A racing quadcopter needs a propeller that lifts while turning anticlockwise, seen from above. Two go on each aircraft, so 6,000 a year plus crash spares.

It slips over a 5 mm shaft, stands on a flat seat 11 mm across and is clamped from above by an M5 flanged nut. The shaft's length sets the hub at 7 mm thick. It should give 16 N at 32,000 rpm, from a motor that peaks at 0.19 N m, with useful pull left at speed. The nearest fixed edge is 72 mm from the axis, at blade height, and the neighbouring rotor's axis is 148 mm away.

Pupils hit grass and gravel with it, so it should bend before it shatters. Our moulds do not reliably fill walls below 1 mm.

Crash spares push the number up and the shape is all curves, so it is injection moulded. Polycarbonate bends a long way before it breaks.

Three blades sweep 129 mm, which leaves over 7 mm to the fixed edge and 19 mm to an equal neighbouring disc. The blade angle falls from 24 degrees at 12 mm radius to 12 degrees at the tip. At 50 mm radius that is a pitch of 87 mm a turn, or 46 m/s at full speed, so it still pulls in fast flight.

Beyond 12 mm radius each blade weighs about 0.8 g, centred near 32 mm, and pulls outward with about 290 N. On some 20 mm² at 12 mm radius that is 14 MPa, before bending, so the root thickens toward the hub. The blade stays full well behind its thickest point to help filling. Its tip is still 0.9 mm and its trailing edge 0.3 mm, so first shots must prove that they fill.

The bore opens from 5.1 to 5.26 mm at the foot, as draft.

CAD program (build123d, mm):

```python
"""Propeller CCW."""

import functools
from math import cos, radians, sqrt, tan
from build123d import *

HUB_D, HUB_FOOT_D, HUB_H, HUB_BORE = 13.4, 11.2, 7, 5.1
BORE_TAPER = 0.08  # draft
HUB_TAPER_H = 2.6
BLADES, DRAFT = 3, 1
TRAILING_EDGE, CREST = 0.3, 0.3  # a round nose up to the thickest point, at this share of the chord, then a taper to the trailing edge
TAPER_POWER = 5
BLADE = [(4.5, 3.6, -4, 4.4, 12, 3.6, 0.05), (6.5, 3.7, -4.2, 4.4, 15, 3.5, 0.1), (8.5, 4.4, -4.9, 4.3, 19, 3, 0.2), (12, 5.5, -5.9, 3.9, 24, 2.1, 0.4),
         (20, 6.8, -7, 3.8, 22, 1.6, 0.5), (30, 7, -6.6, 4.1, 19.5, 1.35, 0.45), (40, 6.6, -5.2, 4.4, 17.5, 1.2, 0.35),
         (50, 5.3, -3.8, 4.4, 15.5, 1.15, 0.25), (58, 3.6, -3.1, 3.8, 13.5, 1.1, 0.15), (64.5, 1, -2.7, 3, 12, 0.9, 0.1)]


def turned(profile):
    """The half section through (radius, z) points, ready to revolve."""
    with BuildSketch(Plane.XZ) as section:
        Polygon(*profile, align=None)
    return section.sketch


def blade_line(row, hand, skin, at):
    """Points of a section's upper (skin 1), mean (0) or lower (-1) line; at runs from the leading edge, 0, to the trailing edge, 1."""
    r, lead, trail, height, angle, thick, camber = row
    points = []
    for s in at:
        y = lead + (trail - lead) * s
        u = min(max(s, 0), 1)
        full = thick * sqrt(1 - (1 - u / CREST) ** 2) if u < CREST else thick - (thick - TRAILING_EDGE) * ((u - CREST) / (1 - CREST)) ** TAPER_POWER
        z = height + (y - (lead + trail) / 2) * tan(radians(angle)) + camber * 4 * s * (1 - s)
        points.append((r, hand * y, z + skin * full / 2))
    return points


def blade(hand):
    steps = [k / 10 for k in range(11)]
    chord = [(1 - cos(radians(150 * t))) / (1 - cos(radians(150))) for t in steps]
    sections = []
    for row in BLADE:
        skin = blade_line(row, hand, 1, chord)[::-1] + blade_line(row, hand, -1, chord)[1:]
        sections.append(Wire([Edge.make_spline(skin, parameters=[-t for t in steps[::-1]] + steps[1:]), Edge.make_line(skin[-1], skin[0])]))
    return Solid.make_loft(sections)


@functools.cache
def propeller(hand):
    """hand 1 lifts when it turns anticlockwise, seen from above."""
    slope = tan(radians(DRAFT))
    with BuildPart() as prop:
        revolve(turned([(HUB_BORE / 2 + BORE_TAPER, 0), (HUB_FOOT_D / 2, 0), (HUB_D / 2, HUB_TAPER_H), (HUB_D / 2 - slope * (HUB_H - HUB_TAPER_H), HUB_H),
                        (HUB_BORE / 2, HUB_H)]), Axis.Z)  # the bore fits the standard 5 mm propeller shaft
        with PolarLocations(0, BLADES):
            add(blade(hand))
    return prop.part


result = propeller(1)
```
